A robot hand grips bottles by the cap. As a safeguard, each of its two fingers should also reach under the ring on the bottle's neck.

The part goes on the finger's end face. Measure x from the hand's axis at half stroke. The finger is 30 mm wide, its back is at x = 34, and it has two M3 threads at x = 27, y = ±10.5. Its grip is a 90° vee that opens toward the axis, with its point at x = 30 and rubber pads 2 mm thick on both sides. Each finger moves 8 mm in and out from there, and the two must not collide. A bottle weighs 0.55 kg; caps are 28 to 30 mm. There is little height between ring and shoulder of the bottle. Water gets spilt. 100 a year.

Height under the neck's ring is scarce and the load is only 5.4 N, so a flat plate is right: 1.9 mm stainless 304, laser cut and tumbled, which shrugs off water and leaves no burr on the bottle.

Its outline follows the finger, 30 mm wide with the back at x = 34, but the vee's point moves in to x = 25. The plate's edges then lie 25/√2 = 17.7 mm from the axis, while the pads' faces lie at 30/√2 - 2 = 19.2. So the lip reaches 1.5 mm further in than the pads, at every cap size.

The vee's root has a 3.5 mm radius and the tips are rounded. With both fingers fully in, the tips of the two lips still stand almost 7 mm apart. Two 3.4 mm holes take the M3 screws.

CAD program (CadQuery, mm):

```python
"""Finger lip. It passes under the ring on a bottle's neck."""

import cadquery as cq

CLEARANCE = {2.5: 2.9, 3: 3.4, 4: 4.5, 5: 5.5, 6: 6.6, 8: 9, 10: 11}
PLATE = 1.9
FINGER_W = 30
FINGER_BACK = 34
LIP_VEE = 25
VEE_R = 3.5
LIP_SCREWS = [(27, y) for y in (-10.5, 10.5)]


def vee_plan(point):
    """A jaw's outline: a 90 degree vee with its point at this x."""
    y = FINGER_W / 2
    return [(FINGER_BACK, -y), (FINGER_BACK, y), (point - y, y), (point, 0), (point - y, -y)]


result = (
    cq.Workplane("XY")
    .polyline(vee_plan(LIP_VEE))
    .close()
    .extrude(PLATE)
    .edges("|Z exc (<X or >X)")
    .fillet(VEE_R)
    .edges("|Z and <X")
    .fillet(1)
    .edges("|Z and >X")
    .fillet(2)
    .faces(">Z")
    .workplane(origin=(0, 0, PLATE))
    .pushPoints(LIP_SCREWS)
    .hole(CLEARANCE[3])
)
```
